- Left front corner post of a bathroom vanity, from its levelling foot to the glass top. 2,000 a year.
- Datum: centre of the post's section, at floor level; x to the right, y to the rear.
- Below: foot from z 0 to 9. Its M8 stud ends at z 33, after passing through a barbed socket 10.5 across and 15 long.
- Above: glass at z 806.
- Ending on the post's right side, x 20.5: a 20 x 45 apron at y -4.5, z 125.5; a 21 x 45 rail at y 10, z 348.5; a top rail 20 high at y 10, z 796.
- Ending on its rear side, y 20.5: a 20 x 45 apron at x -4.5, z 125.5; a 15 mm panel at x -7, z 326 to 806.
- Also behind it, x 0.5 to 20.5: the top rail and a glue block, z 751 to 806.
- Load: 1,400 N downwards. Steam and a mopped floor.

A straight post with joints on two faces suits solid wood: beech, planed to 41 square, cut to 797 and bored in a jig. The load is no trouble: 1,400 N on the 1,380 mm² left beside the aprons' holes is 1.0 MPa.

The rails take 8 mm dowels in holes 18.5 deep: two for each 45 mm rail, one for the thin top rail. The panel takes three 6 mm dowels, spread over its height.

The two aprons meet the post at the same height, so their holes could run into each other. Both aprons sit 4.5 outside the centre, which leaves 2.5 mm between the holes in each direction.

The hole for the foot is 27 deep, so the stud's end stays free when the foot is screwed right in. The long edges have a 2 mm radius, which holds paint better than a sharp corner. Paint covers all but the holes and glued joints.

The model, in CadQuery:

```python
"""Left front leg. The leg at the corner sx, sy. Here z = 0 is the post's lower end, 9 mm above the floor."""

import cadquery as cq

WIDTH, DEPTH, HEIGHT = 1200, 470, 806
LEG = 41
EASE = 2  # radius on the long edges of legs and rails
BOARD, BACK_T = 15, 6  # MDF of the carcass and the back
APRON_H = 45
RAIL_T, TOP_RAIL_W, SILL_H = 20, 75, 45  # the top rails, and the rail behind the fronts' lower edge
SHELF_Z = 163
APRON_INSET = 6
FRONT_T = 17
DRAWER_H = 157
GAP = 3
BUMPER_H = 3
PIN_D = 6
PIN_L = 30
DOWEL_D, DOWEL_L, DOWEL_PITCH = 8, 35, 20  # dowels of rails and aprons
SPARE = 1  # a hole is this much deeper than what goes into it
END_PINS = (-180, 0, 180)
GLIDE_H = 9
GLIDE_STUD = 25
INSERT_D = 10.5
IN_X, IN_Y = WIDTH / 2 - LEG, DEPTH / 2 - LEG  # inner faces of the legs
DOOR_H = 3 * DRAWER_H + 2 * GAP
FRONT_Y = FRONT_T - DEPTH / 2  # back of the fronts
CASE_H = DOOR_H + GAP
CASE_Z, CASE_MID = HEIGHT - CASE_H, HEIGHT - CASE_H / 2
CASE_FRONT, CASE_BACK = FRONT_Y + BUMPER_H, DEPTH / 2 - BACK_T
END_X = IN_X + RAIL_T  # inner face of an end panel
FLAT_Z = HEIGHT - RAIL_T / 2
REAR_Y, REAR_Z = CASE_BACK - RAIL_T / 2, HEIGHT - TOP_RAIL_W / 2  # the rear one stands on edge
SILL_T = -IN_Y - CASE_FRONT  # the bottom rail is flush with the legs behind
SILL_Y, SILL_Z = CASE_FRONT + SILL_T / 2, CASE_Z + SILL_H / 2
APRON_X, APRON_Y = WIDTH / 2 - APRON_INSET - RAIL_T / 2, DEPTH / 2 - APRON_INSET - RAIL_T / 2
APRON_Z = SHELF_Z - BOARD - APRON_H / 2


def dowel_row(middle, height):
    """The heights of the dowels in the end of a rail."""
    count = height // DOWEL_PITCH
    return [middle + (k - (count - 1) / 2) * DOWEL_PITCH for k in range(count)]


LEG_RAILS = {-1: [(-APRON_Y, APRON_Z, APRON_H), (SILL_Y, FLAT_Z, RAIL_T), (SILL_Y, SILL_Z, SILL_H)],  # apron, top and bottom rail: y of the dowels, z, height
             1: [(APRON_Y, APRON_Z, APRON_H), (REAR_Y, REAR_Z, TOP_RAIL_W)]}
sx = -1
sy = -1

x0, y0 = sx * (IN_X + LEG / 2), sy * (IN_Y + LEG / 2)

rail_dowels = (
    cq.Workplane("YZ", origin=(-sx * LEG / 2, 0, 0))
    .pushPoints([(y - y0, z - GLIDE_H) for y, *rail in LEG_RAILS[sy] for z in dowel_row(*rail)])
    .circle(DOWEL_D / 2)
    .extrude(sx * (DOWEL_L / 2 + SPARE))
)
apron_dowels = (
    cq.Workplane("ZX", origin=(0, -sy * LEG / 2, 0))
    .pushPoints([(z - GLIDE_H, sx * APRON_X - x0) for z in dowel_row(APRON_Z, APRON_H)])
    .circle(DOWEL_D / 2)
    .extrude(sy * (DOWEL_L / 2 + SPARE))
)
end_pins = (
    cq.Workplane("ZX", origin=(0, -sy * LEG / 2, 0))
    .pushPoints([(CASE_MID + z - GLIDE_H, sx * (END_X + BOARD / 2) - x0) for z in END_PINS])
    .circle(PIN_D / 2)
    .extrude(sy * (PIN_L / 2 + SPARE))
)
insert = cq.Workplane("XY").circle(INSERT_D / 2).extrude(GLIDE_STUD + 2 * SPARE)

leg = (
    cq.Workplane("XY")
    .box(LEG, LEG, HEIGHT - GLIDE_H, centered=(True, True, False))
    .edges("|Z")
    .fillet(EASE)
    .cut(rail_dowels)
    .cut(apron_dowels)
    .cut(end_pins)
    .cut(insert)
)

result = leg
```
